A small ride-on robot carries its battery on the flat floor of a sealed aluminium tub. Two straps over the top hold the battery down and lengthwise; this part keeps it from sliding sideways.

- Battery: 170 long, 230 wide, 140 high, 7 kg. It rests on a foam pad that is 4 mm thick under load.
- A foam strip, 3 mm thick, is stuck on each 170 mm side, from 2 to 18 mm above the battery's underside. It should be squeezed to 2 mm.
- The straps' legs stand 87 mm from the battery's middle, at both ends. The tub's walls are 274 mm apart.
- The floor must not be pierced.
- Sideways load: the robot can lean 19 degrees and drop back; allow 2 g, or 140 N.
- Damp is possible. The battery lifts out upwards.
- Five a year.

The load is sideways only, so a floor with two upturned lips is enough; the ends stay open for the straps. I cut it from 2 mm 5052 sheet and fold it twice. It is welded to the tub's floor, which needs no hole, and is powder coated with the tub.

Between the lips there are 234 mm: the battery's 230 and 2 mm a side, which squeezes the strips by a third. The lips stand 25 mm high. Sheet, pad and strip reach 2 + 4 + 18 = 24 mm, so the whole strip bears on the lip. The tray is as long as the battery, 170 mm, and clears each strap's leg by 2 mm.

A push of 140 N about 15 mm up bends a lip with 2.1 Nm. Over 170 mm of 2 mm sheet that is under 20 MPa, a small part of what the alloy bears.

The model, in CadQuery:

```python
"""Battery tray."""

import cadquery as cq

BATTERY = (170, 230, 140)
BATTERY_PLAY = 2
TRAY_T = 2
TRAY_LIP = 25

inside = BATTERY[1] + 2 * BATTERY_PLAY

# The space between the lips, with the inner radius of the bends
space = (
    cq.Workplane("XY", origin=(0, 0, TRAY_T))
    .box(BATTERY[0], inside, TRAY_LIP - TRAY_T, centered=(True, True, False))
    .edges("|X and <Z")
    .fillet(TRAY_T)
)

tray = (
    cq.Workplane("XY")
    .box(BATTERY[0], inside + 2 * TRAY_T, TRAY_LIP, centered=(True, True, False))
    .edges("|X and <Z")
    .fillet(2 * TRAY_T)
    .cut(space)
)

result = tray
```
